A wooden classroom car has two upright sides, each carrying a drive servo. One pattern should serve left and right: 10,000 a year. Pupils assemble it without glue. Datum: middle of the lower edge, forward and up, in mm.
- End panels, 72 high, with inner faces at ±34.5. Each has three slots, 2.2 x 11.9, at heights 11.5, 36 and 60.5, in a sheet 2 thick.
- Servo: case 22.8 x 12.2, centred at (10.2, 13.5), passing outward. Its ears lie on the inner face, with M2 screws 27.8 apart.
- Floor: tabs 10 x 2 at (±16, 4).
- Servo brace: end 3 thick at 12.5 forward, from height 19.7 to 25.7, with its tip corners cut back 0.4. It pushes up with 31 N.
- Circuit boards, 1.6 thick: a tab 20 high at (21.8, 36) and one 8 high at (29.2, 13.5).
- Fingers must reach a switch and plugs inside, 4 to 21 forward and about 68 up.

Seven neighbours meet this panel, all through flat cuts, so it is 2 mm plywood from the laser. Nothing is handed, and the same piece fits both sides.

Three 12 mm tabs at each end press into slots 0.1 mm shorter. Their corners are cut back 0.4 mm so that they start easily. The floor and board slots use the same grip. They are 0.2 mm wider than the floor and 0.3 mm wider than the boards.

The servo window has 0.5 mm of play, as the two screws locate the case. The brace's slot opens upward out of that window and closes at height 25.8. Its top edge takes the 31 N over 3 x 1.6 mm, as the brace's tip corners are cut back, about 6.5 MPa. Only 2 mm of wood remains between the window and the front floor slot, and just over 1 mm between the window and the screw holes, so the panel needs care until servo and floor are in.

A dip in the top edge, 47 mm long narrowing to 21 mm and 18.5 mm deep, lets fingers in to the switch and plugs.

The part in CadQuery (millimetres):

```python
"""Side panel."""

import cadquery as cq

SHEET = 2  # panels are cut free, without snap-out bridges
THICK_SHEET = 3  # servo brace
BODY_L = 73
BODY_H = 72
TAB_L, TAB_PITCH = 12, 24.5
FLOOR_UP, FLOOR_TAB_L = 3, 10
FLOOR_SIDE_PITCH = 32  # two floor tabs in each side
TAB_GRIP = 0.1  # a slot is this much shorter than its tab, as set on a test comb for each batch of sheet
SLOT_PLAY = 0.2  # and this much wider, since the sheet's thickness varies
TAB_LEAD = 0.4  # lead-in corner of a tab
DIP_TOP_L, DIP_BOTTOM_L, DIP_DEPTH = 47, 21, 18.5
LAMP_UP = 13.5
AXLE_BACK, AXLE_UP = 21, 13.5
M2_HOLE = 2.2
SERVO_L = 22.8
SERVO_W = 12.2
SERVO_NOSE = 6.1
EAR_PITCH = 27.8
SERVO_PLAY = 0.5
BRACE_X, BRACE_TOP = -3, 12.2  # its ends lie in the upright slots above the servos
BRACE_PLAY = 0.2
PCB = 1.6
RING_UP = 37
CARRIER_BACK = 15.5  # from the car's front face to the board's back
CARRIER_TAB_TOP = 9
CARRIER_TAB_L = 20
BOARD_PLAY = 0.3
LAMP_BOARD_BACK, LAMP_TAB_L = 8.1, 8
FRONT, REAR = AXLE_BACK, AXLE_BACK - BODY_L
MIDDLE = (FRONT + REAR) / 2
SERVO_MID = SERVO_NOSE - SERVO_L / 2
CARRIER_X, LAMP_BOARD_X = FRONT - CARRIER_BACK, FRONT - LAMP_BOARD_BACK
CARRIER_TAB_Y = CARRIER_TAB_TOP - CARRIER_TAB_L / 2

tabs = (
    cq.Workplane("XY")
    .pushPoints([(0, BODY_H / 2 + i * TAB_PITCH) for i in (-1, 0, 1)])
    .rect(BODY_L, TAB_L)
    .extrude(SHEET)
)
panel = (
    cq.Workplane("XY")
    .rect(BODY_L - 2 * SHEET, BODY_H, centered=(True, False))
    .extrude(SHEET)
    .union(tabs)
    .edges("|Z")
    .edges("<X or >X")
    .chamfer(TAB_LEAD)
)

low = BODY_H - DIP_DEPTH
servo_x = SERVO_MID - MIDDLE
result = (
    panel
    .polyline([(-DIP_BOTTOM_L / 2, low), (DIP_BOTTOM_L / 2, low), (DIP_TOP_L / 2, BODY_H), (-DIP_TOP_L / 2, BODY_H)])
    .close()
    .cutBlind(SHEET)
    # window and screw holes of a 9 g servo
    .pushPoints([(servo_x, AXLE_UP)])
    .rect(SERVO_L + SERVO_PLAY, SERVO_W + SERVO_PLAY)
    .cutBlind(SHEET)
    .pushPoints([(servo_x - EAR_PITCH / 2, AXLE_UP), (servo_x + EAR_PITCH / 2, AXLE_UP)])
    .circle(M2_HOLE / 2)
    .cutBlind(SHEET)
    .pushPoints([(BRACE_X - MIDDLE, AXLE_UP)])
    .rect(THICK_SHEET + SLOT_PLAY, BRACE_TOP + BRACE_PLAY / 2, centered=(True, False))
    .cutBlind(SHEET)
    .pushPoints([(x, FLOOR_UP + SHEET / 2) for x in (-FLOOR_SIDE_PITCH / 2, FLOOR_SIDE_PITCH / 2)])
    .rect(FLOOR_TAB_L - TAB_GRIP, SHEET + SLOT_PLAY)
    .cutBlind(SHEET)
    .pushPoints([(CARRIER_X + PCB / 2 - MIDDLE, RING_UP + CARRIER_TAB_Y)])
    .rect(PCB + BOARD_PLAY, CARRIER_TAB_L - TAB_GRIP)
    .cutBlind(SHEET)
    .pushPoints([(LAMP_BOARD_X + PCB / 2 - MIDDLE, LAMP_UP)])
    .rect(PCB + BOARD_PLAY, LAMP_TAB_L - TAB_GRIP)  # lamp board
    .cutBlind(SHEET)
)
```
